The wires in a pump motor's stator have to be kept from coming out through the slot mouths toward the rotor. This part closes one slot. Radii count from the motor's axis.
- The slot runs straight through a 70 mm stack. It is 4.2 mm wide at radius 28.2 mm and widens outward, each side leaning 7.5°.
- Its mouth is 2 mm wide, between lips that reach from radius 27 to 28.2 mm.
- A film liner, 0.25 mm thick and 78 mm long, covers the slot's sides but is open toward the mouth.
- The wire is 0.45 mm thick, enamelled, and carries 220 V.
- The rotor turns at radius 26.7 mm.
- The winding may reach 130 °C, and is varnished afterwards.
- One stator has 24 slots, so 480,000 are needed a year.

The wedge must bridge a 2 mm mouth, insulate the wires from the tooth lips and take little room from the copper. A strip of 0.25 mm polyester film does this. It is cut on a steel-rule die and folded hot to a U, which suits 480,000 a year.

The round bottom of the U rests behind the lips at radius 28.2 mm. It is wider than the mouth, so it can't slip through, and it stays 1.5 mm from the rotor.

The legs lean with the slot's sides and end at radius 33 mm. They lap the liner by about 3 mm, so no wire finds a gap between the two films. Longer legs would only take room from the winding.

At 78 mm the wedge is as long as the liner. It stands 4 mm out of the stack at each end and keeps the wires off the stack's edges where they bend.

The model, in CadQuery:

```python
"""Slot wedge. Shuts the slot's mouth; its legs lap the liner."""

from math import cos, radians, sin, tan
import cadquery as cq

SLOTS = 24
SLOT_CENTRE = 36
SLOT_R = 3.1
LINER_T = 0.25
LINER_L = 78
WEDGE_CENTRE, WEDGE_END = 30.3, 33


def side(r):
    """Leg end, start of the nose and tip of the nose, for a slot of end radius r."""
    a = radians(180 / SLOTS)
    nose = r - (SLOT_CENTRE - WEDGE_CENTRE) * sin(a)
    return (
        (WEDGE_END, r / cos(a) - (SLOT_CENTRE - WEDGE_END) * tan(a)),
        (WEDGE_CENTRE - nose * sin(a), nose * cos(a)),
        (WEDGE_CENTRE - nose, 0),
    )


outer_end, outer_nose, outer_tip = side(SLOT_R - LINER_T)
inner_end, inner_nose, inner_tip = side(SLOT_R - 2 * LINER_T)

wedge = (
    cq.Workplane("XY")
    .moveTo(*outer_end)
    .lineTo(*outer_nose)
    .threePointArc(outer_tip, (outer_nose[0], -outer_nose[1]))
    .lineTo(outer_end[0], -outer_end[1])
    .lineTo(inner_end[0], -inner_end[1])
    .lineTo(inner_nose[0], -inner_nose[1])
    .threePointArc(inner_tip, inner_nose)
    .lineTo(*inner_end)
    .close()
    .extrude(LINER_L / 2, both=True)
)

result = wedge
```
